- Keeps a small hinged box shut at the front. A gloved thumb must release it with less than 15 N, and it must stay on the base when open.
- Datum: midway between two bars, one on the base and one on the lid; x towards the box, y up, mm.
- Bars: round, 4 across, at x 0, y −3.5 (base) and y 3.5 (lid). Each is 16.4 long between cheeks.
- Walls behind the bars at x 3.4.
- Soft films between the halves push them slightly apart; the closed lid must not rattle.
- Opens by swinging outward and down round the base's bar, 184° to a stop.
- Load: a 50 N tug on the lid, all at this point; at a lid corner the same tug can pull here with up to 100 N.
- Room temperature mostly, −10 to 50 °C in transit.
- 3,000 a year.

It needs a spring, a bearing and a catch, and one acetal moulding can be all three: the plastic is springy and slides well on the bars. One section, 15.5 mm wide, is moulded along the bars.

The lower end is an eye with a 4.2 mm bore. Its 3.3 mm mouth snaps over the 4 mm bar and keeps the latch on. The thick wall makes that a firm push, but it is done once. The eye's outer radius is 3.7 mm and would jam against a wall at x 3.4 as it turns. The shell's designer is therefore asked to move the walls behind the bars back by 0.5 mm, to x 3.9, which leaves 0.2 mm clear.

The upper end is a hook that wraps 30° past the top of the lid's bar. Its nose must spring about 0.3 mm to pass; a 48° wrap would ask about 0.75 mm, too much for so stiff a nose. The hook is drawn 0.05 mm into the bar, so it closes under preload.

A tug passes through both bars in line and does not turn the latch. The 1.6 mm back stands 2.9 mm off that line; at 50 N it sees about 35 MPa with preload, against 65. A tab 4 mm high gives the thumb its grip. The corner tug sets the wall: 100 N × 2.9 mm on the drafted section's modulus of 5.8 mm³ is 50 MPa of bending; 4 of tension and at most 8 of preload make about 62, against 65. A 1.1 mm wall would see about 110 MPa. Still to be tested are the release force and the corner tug.

The model, in CadQuery:

```python
"""Latch. An eye below, a hook and finger tab above. The origin is midway between the bars, z along them."""

import math

import cadquery as cq

PLAY = 0.2  # between mouldings
LATCH_W = 15.5
BAR_Z = 3.5
LATCH_BAR = 4
CLIP_DRAFT = 0.5
BARB, MOUTH_FLARE = 0.35, 25
LATCH_T, LATCH_R = 1.6, 1  # its wall, which a tug at a lid corner sets, and root radii
PRELOAD = 0.05  # the hook is drawn this far into the lid's bar; the proud films stretch latch and hinges further
HOOK_WRAP = 30  # degrees past the top of the lid's bar
TAB_H, TAB_T = 4, 1.4  # the finger tab on the hook's crown

bore = (LATCH_BAR + PLAY) / 2
middle = bore + LATCH_T / 2
eye_y = PLAY / 2 - BAR_Z
hook_y = -eye_y - PRELOAD
crown = hook_y + bore + LATCH_T


def polar(centre, radius, angle):
    a = math.radians(angle)
    return (centre[0] + radius * math.cos(a), centre[1] + radius * math.sin(a))


def arc(centre, radius, start, end):
    """The middle and end points of an arc, for threePointArc."""
    return polar(centre, radius, (start + end) / 2), polar(centre, radius, end)


def section(z, inset):
    """The latch's outline at height z, drawn in by inset all round."""
    inner, outer = bore + inset, bore + LATCH_T - inset
    root = LATCH_R + inset
    eye, hook = (0, eye_y), (0, hook_y)
    tip_angle = 90 - HOOK_WRAP
    tip = polar(hook, middle, tip_angle)
    tab = (-TAB_T / 2, crown + TAB_H - TAB_T / 2)

    # root fillets: their centres, and the angles at which they touch the eye and hook
    reach = bore + LATCH_T + LATCH_R
    eye_root = math.degrees(math.acos((LATCH_R - bore) / reach))
    front_root = math.degrees(math.acos(LATCH_R / reach))
    back_root = math.degrees(math.acos((-TAB_T - LATCH_R) / reach))
    eye_notch = polar(eye, reach, eye_root)
    front_notch = polar(hook, reach, front_root)
    back_notch = polar(hook, reach, back_root)

    # the gap through which a bar snaps into the eye: straight as far as x = land, then flared
    flare = math.radians(MOUTH_FLARE)
    throat, land = LATCH_BAR / 2 - BARB, LATCH_BAR / 2
    flare_offset = throat * math.cos(flare) - land * math.sin(flare) + inset
    lip = MOUTH_FLARE + math.degrees(math.asin(flare_offset / outer))
    throat += inset
    land -= inset * math.tan(flare / 2)
    barb = math.degrees(math.asin(throat / inner))

    return (
        cq.Workplane("XY", origin=(0, 0, z))
        .moveTo(*polar(eye, outer, lip))
        .threePointArc(*arc(eye, outer, lip, eye_root))
        .threePointArc(*arc(eye_notch, root, eye_root + 180, 180))
        .lineTo(-inner, hook_y)
        .threePointArc(*arc(hook, inner, 180, tip_angle))
        .threePointArc(*arc(tip, LATCH_T / 2 - inset, tip_angle + 180, tip_angle + 360))
        .threePointArc(*arc(hook, outer, tip_angle, front_root))
        .threePointArc(*arc(front_notch, root, front_root + 180, 180))
        .lineTo(-inset, tab[1])
        .threePointArc(*arc(tab, TAB_T / 2 - inset, 0, 180))
        .lineTo(*polar(back_notch, root, 0))
        .threePointArc(*arc(back_notch, root, 0, back_root - 180))
        .threePointArc(*arc(hook, outer, back_root, 180))
        .lineTo(-outer, eye_y)
        .threePointArc(*arc(eye, outer, 180, 360 - lip))
        .lineTo(land, eye_y - throat)
        .lineTo(*polar(eye, inner, -barb))
        .threePointArc(*arc(eye, inner, 360 - barb, barb))
        .lineTo(land, eye_y + throat)
        .close()
        .val()
    )


half_w = LATCH_W / 2
draft = half_w * math.tan(math.radians(CLIP_DRAFT))
half = cq.Solid.makeLoft([section(0, 0), section(half_w, draft)], True)
latch = cq.Workplane(obj=half).mirror("XY", union=True)

result = latch
```
